At the back of a small tracked cart, one cross member ties the two crawler units together and carries the switch box. It fits between two 20 mm T-slot rails whose facing sides are 260 mm apart; each has a 6 mm slot at mid-height behind 1.6 mm lips, and a 5.5 mm hole for a key on the member's axis. Measured from its middle, two braces fix to its front face at 123.5 mm either way, and the switch box's feet to its top at 77 mm, all with M5; the box's ends straddle a 20 mm width. Crews lift the cart here, so allow 250 N at mid-span. It works outdoors in splashes, and 100 are needed a year.

The four fixings and the 20 mm straddle suit the same 20 mm T-slot profile as the neighbouring rails. The braces and feet then clamp to slot nuts at any position, and no side hole is drilled. I saw 260 mm of 6063-T6.

The lifting load bends it with 250 × 260 / 4 = 16 N m. With a second moment of about 7,000 mm⁴ that is 23 MPa, far below yield.

Each end is held by an M5 × 12 button-head screw whose head sits behind the neighbour's lips and is turned through the key hole. After 1.6 mm of lip, 10.4 mm of screw remains, so I tap the profile's 4.2 mm core M5 for 14 mm. One central screw per end leaves only its clamp to resist twisting; the braces help there.

CAD program (CadQuery, mm):

```python
"""Rear rail. It runs along Z from one end at Z = 0, so the middle that the brief measures from is at Z = 130."""

import cadquery as cq

RAIL = 20
RAIL_CORNER = 1.2
SLOT, SLOT_MOUTH, LIP = 6, 0.6, 1.6
GROOVE_WIDTH, GROOVE_DEPTH, GROOVE_FLOOR = 12, 6, 5.8
RAIL_CORE = 4.2  # taps to M5
GAUGE = 380  # between the middles of the tracks
RAIL_SPREAD = 50  # from the middle of a track to each of its rails
INNER_X = GAUGE / 2 - RAIL_SPREAD
REAR_LENGTH = 2 * INNER_X - RAIL
END_THREAD = 14  # M5 in a rail's core


def groove(length):
    face, lip, floor = RAIL / 2, RAIL / 2 - LIP, RAIL / 2 - GROOVE_DEPTH
    half = [(SLOT / 2 + SLOT_MOUTH, face), (SLOT / 2, face - SLOT_MOUTH), (SLOT / 2, lip), (GROOVE_WIDTH / 2, lip),
            (GROOVE_WIDTH / 2, floor + (GROOVE_WIDTH - GROOVE_FLOOR) / 2), (GROOVE_FLOOR / 2, floor)]
    points = half + [(-x, y) for x, y in reversed(half)]
    return cq.Workplane("XY").polyline(points).close().extrude(length)


def rail(length):
    bar = cq.Workplane("XY").rect(RAIL, RAIL).extrude(length).edges("|Z").fillet(RAIL_CORNER)
    for angle in (0, 90, 180, 270):
        bar = bar.cut(groove(length).rotate((0, 0, 0), (0, 0, 1), angle))
    return bar.cut(cq.Workplane("XY").circle(RAIL_CORE / 2).extrude(length))


threads = (
    cq.Workplane("XY").circle(5 / 2).extrude(END_THREAD)  # M5
    .union(cq.Workplane("XY", origin=(0, 0, REAR_LENGTH - END_THREAD)).circle(5 / 2).extrude(END_THREAD))
)

result = rail(REAR_LENGTH).cut(threads)
```
